Rear half of a clamp that holds a glue cartridge holder on a robot's tool plate. Origin: the holder's upright axis, at the height of the clamp screws.

- The holder has a round neck of 32 mm, free from 19.5 mm below to 14.5 mm above the origin.
- The tool plate's face is 40 mm behind the axis. It has M5 threads at x ±34.
- The front half of the clamp closes from the front. Its two M5 screws pass through this part into the plate.
- The full holder weighs about 1 kg and is moved sideways at about 6 m/s².
- Its upper nut is tightened and undone by hand, with up to 5 N m about the axis, and the neck mustn't turn.
- Indoors, with some stray silicone. Yearly need: 300.

Grip against the hand's 5 N m sizes this part. With 1.5 kN in each M5 screw and a friction of 0.15, the two halves hold 0.15 × 2 × 3,000 N × 16 mm = 14 N m, nearly three times what is asked.

It is a block of 6061, 83 mm wide and 15 mm high, milled from plate and then drilled on edge for the long 5.5 mm screw holes. The height fits the free neck with room above and below. Between bore and screw holes 15 mm of metal remains, and 24 mm behind the bore, so the block passes the clamp force to the plate without bending.

The front face stops 0.5 mm short of the axis, so the halves close on the neck before they meet. The rear face is flat on the plate and sets the 40 mm. Tumbled and anodised.

The part in CadQuery (millimetres):

```python
"""Holder bracket."""

import cadquery as cq

CLEAR = {3: 3.4, 4: 4.5, 5: 5.5, 6: 6.6, 8: 9.0}  # ISO 273, medium
TOOL_OUT = 40  # holder and valve stand so far before the plate
CLAMP_BORE, CLAMP_WIDTH, CLAMP_SCREWS = 32, 83, 68
CLAMP_H, CLAMP_SLIT = 15, 1

half = cq.Workplane("XY", origin=(0, CLAMP_SLIT / 2, 0)).box(
    CLAMP_WIDTH, TOOL_OUT - CLAMP_SLIT / 2, CLAMP_H, centered=(True, False, True)
)
bore = cq.Workplane("XY").circle(CLAMP_BORE / 2).extrude(CLAMP_H, both=True)
screws = (
    cq.Workplane("XZ")
    .pushPoints([(-CLAMP_SCREWS / 2, 0), (CLAMP_SCREWS / 2, 0)])
    .circle(CLEAR[5] / 2)
    .extrude(-TOOL_OUT)
)

result = half.cut(bore).cut(screws)
```
